Suspension links on a light four-wheeled vehicle are flat 4 mm plates, and this piece gives such a plate a pivot standing off its face. From the pivot axis, the plate's face lies 8 mm below, with M4 clearance holes 16 and 28 mm along it for screws with lock nuts 8.1 mm across corners; an M6 bolt runs through the pivot and clamps the piece between its 10 mm head and an 8 mm steel sleeve, over a width of 10 mm. It sees up to 400 N along the link, or 180 N across it where a damper is mounted, in damp and dirt. Forty go into each vehicle, so 800 are needed a year.

At 800 a year the piece should be cheap to cut, so its side view is a laser-cut outline in 10 mm plate. Only the holes are drilled, and it is anodised against the damp.

The eye is 16 mm high round a 6.1 mm hole, which leaves about 5 mm of metal on each side; 400 N gives some 4 MPa there. A tail 8 mm high lies on the plate and reaches 34 mm from the pivot axis. Its top is level with the pivot axis, and the eye slopes down to it early enough for the first nut to sit flat.

The tail is weakest at the first screw hole. 180 N at 16 mm makes 2.9 N m on a section 5.5 mm wide and 8 mm high: about 49 MPa, far below the yield of 6061-T6.

The model, in FreeCAD:

```python
"""Pivot eye. A pivot eye, whose tail is bolted on a link's plate."""

import math

import FreeCAD as App
import Part
from FreeCAD import Vector

EYE = 8
EYE_THICK = 10
PIVOT = 6
EYE_SCREWS = (16, 28)
EYE_TAIL = 34
CLEAR = {2: 2.2, 2.5: 2.7, 3: 3.4, 4: 4.5, 5: 5.5, 6: 6.6}
Y = Vector(0, 1, 0)
Z = Vector(0, 0, 1)


def outline(points, y):
    """A face through corners (x, z) or (x, z, radius), upright at y."""
    corners = [Vector(p[0], y, p[1]) for p in points]
    edges = []
    for i, p in enumerate(points):
        corner = corners[i]
        start = end = corner
        if len(p) == 3:
            radius = p[2]
            back = (corners[i - 1] - corner).normalize()
            ahead = (corners[(i + 1) % len(corners)] - corner).normalize()
            half = back.getAngle(ahead) / 2
            trim = radius / math.tan(half)
            start = corner + back * trim
            end = corner + ahead * trim
            middle = corner + (back + ahead).normalize() * (radius / math.sin(half) - radius)
        if i == 0:
            first = start
        else:
            edges.append(Part.LineSegment(last, start).toShape())
        if len(p) == 3:
            edges.append(Part.Arc(start, middle, end).toShape())
        last = end
    edges.append(Part.LineSegment(last, first).toShape())
    return Part.Face(Part.Wire(edges))


def prism(points, low, high):
    """Extrudes an upright outline between two heights, which run toward -y."""
    return outline(points, -low).extrude(Y * (low - high))


def drill(shape, holes):
    """Cuts holes, each given by its mouth, direction, diameter and depth."""
    return shape.cut([Part.makeCylinder(d / 2, depth + 0.5, at - along * 0.5, along) for at, along, d, depth in holes])


EYE_HOLES = [
    (Vector(0, -EYE_THICK / 2, 0), Y, PIVOT + 0.1, EYE_THICK + 1),
    *((Vector(x, 0, -EYE), Z, CLEAR[4], EYE + 1) for x in EYE_SCREWS),
]

eye = prism(
    [(-EYE, -EYE, EYE - 0.5), (EYE_TAIL, -EYE), (EYE_TAIL, 0, 2), (EYE + 2, 0, 3), (EYE - 2, EYE, 6), (-EYE, EYE, EYE - 0.5)],
    -EYE_THICK / 2,
    EYE_THICK / 2,
)
eye = drill(eye, EYE_HOLES)

result = eye
Part.show(result)
```
